- The part holds a turning sleeve in the worm housing of a rotary table, and lets it swing 50 degrees by hand.
- Datum: the housing's outer face. The sleeve's collar, 58 mm across, stands 4 mm out from it and needs about 0.05 mm of end play. Beyond the collar the sleeve is 50 mm.
- The housing has four tapped M5 holes on a 71 mm circle.
- A 73 mm knurled ring, gripped by the fingers, starts 13 mm out. Nothing may stick out towards it.
- The machine's table lies 43 mm below the sleeve's axis.
- The worm pushes the sleeve outward with up to 1.1 kN.
- Coolant and chips fall on it.
- 600 are needed each year.

The sleeve must be held endways but stay free to turn. A recess 59 mm across and 4.05 mm deep does this. The flange clamps solidly against the housing, and the sleeve's 4 mm collar keeps 0.05 mm of play whatever the screw torque.

The flange is 10 mm thick, which leaves 3 mm to the knurled ring. Four M5 cap screws sit in counterbores 5.5 mm deep, so their heads lie 0.5 mm below the face and clear of the fingers.

At 84 mm across, 1.75 mm of steel remains outside the counterbores, and the edge passes 1 mm above the machine's table. There is little room to go either way.

The lip over the collar is 5.95 mm thick. In shear it sees 1,110 / (π × 59 × 5.95) = 1 MPa, so free-cutting steel is strong enough and turns quickly from bar. It is chrome plated against coolant, with the recess and the seat round it both masked to keep the recess's depth: plate on the seat alone would add its thickness to the collar's play.

CAD program (CadQuery, mm):

```python
"""Flange collar."""

import cadquery as cq

CLEARANCE = {4: 4.5, 5: 5.5, 6: 6.6, 8: 9, 12: 12.5}
EDGE = 0.5
END_PLAY = 0.05
SLEEVE_D = 50
COLLAR_D = 58
COLLAR_H = 4
FLANGE_D, FLANGE_H, FLANGE_PCD, FLANGE_GRIP = 84, 10, 71, 4.5

bore, room = SLEEVE_D + 1, COLLAR_H + END_PLAY
flange = (
    cq.Workplane("XY")
    .circle(FLANGE_D / 2)
    .extrude(FLANGE_H)
    .edges("%CIRCLE")
    .chamfer(EDGE)
    .faces(">Z")
    .workplane()
    .hole(bore)
    .faces("<Z")
    .workplane()
    .hole(COLLAR_D + 1, room)
    .faces(">Z")
    .workplane()
    .polarArray(FLANGE_PCD / 2, 45, 360, 4)
    .cboreHole(CLEARANCE[5], 9.5, FLANGE_H - FLANGE_GRIP)
)

result = flange
```
